This is the top of a measuring machine's operator console, closing a case 440 mm wide and 165 mm deep; 100 a year. From the middle of its front edge, it carries two joysticks at (±175, 60) mm and an emergency stop at (172, 133), all with M22 necks and collars up to 54 mm across, and the stop may be struck with 150 N. Below it lies a plate of 270 × 157 mm, from y = 4 to 161, with 21 keys and a display in a field of 258 × 145 mm that must stay open, and four pillars with M4 threads stand under it at (±208, 12.5) and (±208, 152.5). Hands rest on it all day, so no edge may be sharp and no screw may show.

The panel covers the case exactly, 440 × 165 mm with 3 mm corners. I cut it by laser from 2 mm aluminium, which the M22 necks can clamp between collar and nut.

One large window, 258 × 145 mm, leaves the key field open, so the keys and the display sit one sheet lower than the joysticks. That leaves strips only 10 mm wide at front and back. The plate below overlaps the window by 6 mm all round and is welded on, which stiffens them. Spot welds in 2 mm sheet are about 7 mm across, too wide for this overlap, so short laser seams about 2 mm wide are run along its middle from below, without melting through to the top.

Three holes of 22.3 mm take the joysticks and the stop. The stop's centre is 41 mm from the nearest pillar, so a blow goes down into the case.

Four 4 mm holes hold clinch studs that screw into the pillars from above, and the case is closed from below. The edges are broken on a router while the sheet is flat, then panel and plate are powder coated together.

The model, in CadQuery:

```python
"""Console panel. x and y run from the middle of its front edge, z from the case's underside: the panel lies at z = 83 to 85."""

import cadquery as cq

SIDES = (-1, 1)
HEAVY_SHEET = 2
CONSOLE_W = 440
CONSOLE_D = 165
CONSOLE_H = 85
KEY_FIELD_W = 258
KEY_FIELD_Y = (10, 155)
JOYSTICKS = [(-175, 60), (175, 60)]
STOP_AT = (172, 133)
PANEL_HOLE = 22.3

CONSOLE_SCREWS = [(i * 208, CONSOLE_D / 2 + j * 70) for i in SIDES for j in SIDES]

PANEL_Z = (CONSOLE_H - HEAVY_SHEET, CONSOLE_H)

key_field = (
    cq.Workplane("XY", origin=(0, KEY_FIELD_Y[0], PANEL_Z[0]))
    .box(KEY_FIELD_W, KEY_FIELD_Y[1] - KEY_FIELD_Y[0], HEAVY_SHEET, centered=(True, False, False))
    .edges("|Z")
    .fillet(2)
)

holes = (
    cq.Workplane("XY", origin=(0, 0, PANEL_Z[0]))
    .pushPoints([*JOYSTICKS, STOP_AT])
    .circle(PANEL_HOLE / 2)
    .extrude(HEAVY_SHEET)
)

# clinch studs
stud_holes = (
    cq.Workplane("XY", origin=(0, 0, PANEL_Z[0]))
    .pushPoints(CONSOLE_SCREWS)
    .circle(4 / 2)
    .extrude(HEAVY_SHEET)
)

panel = (
    cq.Workplane("XY", origin=(0, 0, PANEL_Z[0]))
    .box(CONSOLE_W, CONSOLE_D, HEAVY_SHEET, centered=(True, False, False))
    .edges("|Z")
    .fillet(3)
    .cut(key_field)
    .cut(holes)
    .cut(stud_holes)
)

result = panel
```
